This is the fixed half of a concealed lift-off hinge on a steel cabinet door. Take the vertical hinge axis as datum.

- The flat front face of a steel post lies 15.3 mm behind the axis. It runs from about 3 mm outboard of the axis to 32 mm inboard.
- The door carries a 7.5 mm pin, 10 long, that drops in from above. A 16 mm shoulder on the pin rides on the part.
- The door is a folded pan 20 deep. Its skin and its edge flange have their inside faces 8 mm from the axis, in front and outboard. A notch 9 mm high is cut 5.3 mm in from the door's edge, through the full depth of the pan.
- The door opens 110 degrees and must lift off.

The door weighs about 35 kg, and one hinge may have to carry all of it. Indoor use; 1,800 a year.

A 9 mm notch leaves room for 6.35 mm plate with 2.6 mm to spare, so the lug is laser cut from that in S235, drilled, and welded to the post.

The hole is 8 mm for the 7.5 mm pin; the play helps three welded lugs share one axis. The eye has a 7.5 mm radius, which stays inside the 8 mm to the door's skin at any angle.

The arm leans inward at 45 degrees. A straight arm of the same 15 mm width would strike the skin before the door reached 110 degrees. The lean also gives a foot 21.2 mm long on the flat of the post.

With the whole door on one lug, 340 N acts 15.3 mm from the post. On the 21.2 x 6.35 mm foot that is about 37 MPa, which mild steel carries easily.

The lug is tumbled to take off sharp edges and powder coated with the frame.

The model, in FreeCAD:

```python
"""Door lug. It leans inward at 45 degrees, clear of the door's notch up to 140 degrees of swing."""

from math import sqrt
import FreeCAD as App
import Part
from FreeCAD import Vector

RIB = 2.66
LUG_T = 6.35
FRONT = 26
KNUCKLE_D = 16
PIN_D = 8
LUG_R = 7.5
PIVOT = RIB + KNUCKLE_D / 2  # from a door's face and edge to its hinge axis

reach, flank = FRONT - PIVOT, LUG_R / sqrt(2)
z = -LUG_T / 2
points = [
    Vector(flank, flank, z),
    Vector(2 * flank - reach, reach, z),
    Vector(-2 * flank - reach, reach, z),
    Vector(-flank, -flank, z),
]
sides = Part.makePolygon(points)
nose = Part.Arc(points[-1], Vector(flank, -flank, z), points[0]).toShape()
lug = Part.Face(Part.Wire(sides.Edges + [nose])).extrude(Vector(0, 0, LUG_T))
lug = lug.cut(Part.makeCylinder(PIN_D / 2, LUG_T, Vector(0, 0, z)))

result = lug
Part.show(result)
```
